- Main floor of a small walking robot: the controller stands on it, the battery hangs under it and the head stands at its front edge.
- Datum: middle of the four body standoffs, top face; front is -y.
- Body standoffs, M3, from below: (±35, ±34).
- Controller standoffs, M3, on top: (±24.05, 25), (-19.05, -27), (8.95, -27). The board is 68.6 × 53.3 mm, long side fore and aft, rear edge at y = 39.
- Battery box screws, M3: (±13.5, -21) and (±13.5, 16). Box and cells weigh about 120 g.
- Head: a plate 2.8 to 3.1 mm thick on edge, its middle at y = -44. It has four 6 mm tabs at x = ±9 and ±21, and an M3 screw from below at x = 0.
- Children lift the robot, 3.5 N, by the head.
- Pupils assemble it themselves. 5,000 a year.

The thirteen round holes are plain 3.4 mm clearance holes for M3, so pupils need one size of screwdriver and the plate needs no threads. I cut it from 3 mm acrylic by laser. The outline is 79 × 87 mm with 10 mm corners, which leaves at least 2.6 mm of material round the body standoff holes.

The head sets the front edge. Its slots are 3.25 mm wide, for the thickest sheet, and would break through a straight edge at y = -44.5. A lip 58.5 mm wide therefore runs 3 mm further forward and leaves 1.9 mm in front of the slots. That strip is the weak spot when someone pulls on the head. Four short slots, each 6.25 mm long, leave bridges between them that keep the strip stiff.

A line 0.2 mm wide and 0.3 mm deep is engraved round the controller's place before the plate is cut out. It shows pupils where the board goes.

The model, in build123d:

```python
"""Upper deck. z = 0 is its underside; the top face, where the brief has its datum, is at z = 3."""

from build123d import *

T = 3  # cast acrylic sheet
PLAY = 0.25  # of a tab in its slot
M3_HOLE = 3.4
LINE_W, LINE_DEPTH = 0.2, 0.3  # engraved lines
POST_X, POST_Y = 35, 34
UPPER_W, UPPER_L, UPPER_R, UPPER_FRONT = 79, 87, 10, -44.5
CHIN_W, CHIN_L, CHIN_R = 58.5, 3, 1.5  # the upper deck's lip under the head
BOARD_LINE = (56, 68)  # engraved round the controller's place
HEAD_Y = -44
HEAD_TAB_W, HEAD_TAB_PITCHES = 6, (18, 42)  # four short slots keep the lip in front of them stiff
UNO_L, UNO_W = 68.6, 53.3  # Arduino Uno outline; x runs forward from the USB end
UNO_R = 1
BOARD_HOLES = [(14, 2.6), (14, 50.7), (66, 7.6), (66, 35.6)]
BOARD_REAR_Y = 39
BOX_SCREWS = [(x, y) for y in (-21, 16) for x in (-13.5, 13.5)]
ABOVE = (Align.CENTER, Align.MIN)
SIDES = (1, -1)  # the robot's left and right


def tab_seat(width, pitch):
    """Two slots and the screw hole between them, which take a plate on edge."""
    with BuildSketch() as seat:
        with GridLocations(pitch, 0, 2, 1):
            Rectangle(width + PLAY, T + PLAY)
        Circle(M3_HOLE / 2)
    return seat.sketch


def engraved(outline):
    """The band that the beam takes along the edge of an outline."""
    return offset(outline, LINE_W / 2, mode=Mode.PRIVATE) - offset(outline, -LINE_W / 2, mode=Mode.PRIVATE)


def board_line():
    with BuildSketch() as place:
        with Locations((0, BOARD_REAR_Y - UNO_L / 2)):
            RectangleRounded(*BOARD_LINE, UNO_R)
    return place.sketch


POSTS = [(side * POST_X, y) for y in (-POST_Y, POST_Y) for side in SIDES]
BOARD_POSTS = [(v - UNO_W / 2, BOARD_REAR_Y - u) for u, v in BOARD_HOLES]

with BuildPart() as deck:
    with BuildSketch():
        with Locations((0, UPPER_FRONT)):
            RectangleRounded(UPPER_W, UPPER_L, UPPER_R, align=ABOVE)
            RectangleRounded(CHIN_W, 2 * CHIN_L, CHIN_R)
        with Locations((0, HEAD_Y)):
            for pitch in HEAD_TAB_PITCHES:
                add(tab_seat(HEAD_TAB_W, pitch), mode=Mode.SUBTRACT)
        with Locations(*POSTS, *BOARD_POSTS, *BOX_SCREWS):
            Circle(M3_HOLE / 2, mode=Mode.SUBTRACT)
    extrude(amount=T)
    with BuildSketch(Plane.XY.offset(T)):
        add(engraved(board_line()))
    extrude(amount=-LINE_DEPTH, mode=Mode.SUBTRACT)

result = deck.part
```
